We need the finger control that switches a lever hoist between lifting and lowering. It turns a 9.9 mm shaft, to which a 3 mm spring pin fixes it. Measure from the shaft's axis: x toward the hand grip, z up, y along the shaft from the hoist's middle.

- Room along the shaft: y -4 (a spacer) to y 17 (a pawl). The pin crosses at y -1.
- A cast wall closes the space toward the grip. Its face is at x 24 level with the axis, and it reaches 17.5 mm above and below the axis. Both ways from that level the face has 1° of draft, leaning toward the grip. Use it as the stop both ways.
- One end of a hairpin spring, 1.2 mm wire, hooks in 12 mm from the axis, 10° below x when set to lift, from the pawl's side. Its other end is on the pawl, 21 mm out and 35° below x. The spring must pass well over centre, so allow about 43° of throw.

Fingers in gloves work it, in mud and rain. Yearly need: 3,000.

A rocker suits this: one tab is pressed to lower, the other to lift, and each is pushed toward the grip. It is investment cast in steel, reamed, drilled in a jig and zinc plated, because tabs, hub and boss point different ways.

The plate is 7 mm thick, y 2 to 9. Set to lift, the upper tab reaches 27.3 mm above the shaft, 9.8 mm past the wall's edge, and the heel 20.5 mm below. Set to lower, the heel reaches 30.5 mm below, 13 mm past the edge. So the one to be pressed always stands where a finger finds it. Set to lift, the heel's flat front rests on the wall. After 43° the upper tab meets it. The spring's hole then lies 53° below x, 18° past the line to the pawl's hole, so the hairpin holds either setting.

A hub of 8.5 mm radius fills y -4 to 2 and takes the cross pin. A slimmer boss, 7 mm radius, runs to y 16.9. It spaces the pawl and leaves room round it for the hairpin's coil.

The model, in CadQuery:

```python
"""Reverse lever."""

from math import cos, radians, sin
import cadquery as cq


def polar(radius, angle):
    return radius * cos(radians(angle)), radius * sin(radians(angle))


RATCHET_Y = 16, 24
PAWL_BORE = 10
PAWL_HUB_R = 8.5
PAWL_BOSS_R = 7
PAWL_Y = RATCHET_Y[0] + 1, RATCHET_Y[1]  # the pawl's two faces
REVERSE = [(8, 30, 2), (-14, 2.5, 10), (-5, -12, 9), (10, -10, 8), (24.4, -24, 2.5), (24.1, -6, 3), (13, 3, 5)]
REVERSE_Y = (2, 9)
REVERSE_HUB_Y = -4
REVERSE_PIN = 3
TOGGLE_HOLE = 1.5
TOGGLE_ON_LEVER = polar(12, -10)


def side(y):
    """A workplane across the shafts at y; it extrudes toward -y."""
    return cq.Workplane("XZ", origin=(0, y, 0))


def plate(corners, y0, y1):
    """A plate from y0 to y1, each corner given as x, z and its radius."""
    body = side(y1).polyline([c[:2] for c in corners]).close().extrude(y1 - y0)
    for x, z, r in corners:
        body = body.edges(cq.selectors.NearestToPointSelector((x, (y0 + y1) / 2, z))).fillet(r)
    return body


def rod(d, y0, y1, at=(0, 0)):
    """A cylinder along y."""
    return side(y1).center(*at).circle(d / 2).extrude(y1 - y0)


REVERSE_PIN_Y = (REVERSE_HUB_Y + REVERSE_Y[0]) / 2
drilled = True

lever = (
    plate(REVERSE, *REVERSE_Y)
    .union(rod(2 * PAWL_HUB_R, REVERSE_HUB_Y, REVERSE_Y[0]))
    .union(rod(2 * PAWL_BOSS_R, REVERSE_Y[1], PAWL_Y[0] - 0.1))
)
if drilled:
    pin = cq.Workplane("XY", origin=(0, REVERSE_PIN_Y, 0)).circle(REVERSE_PIN / 2).extrude(15, both=True)
    lever = (
        lever.cut(rod(PAWL_BORE, -10, 20))
        .cut(rod(TOGGLE_HOLE, -10, 20, TOGGLE_ON_LEVER))
        .cut(pin)
    )

result = lever
```
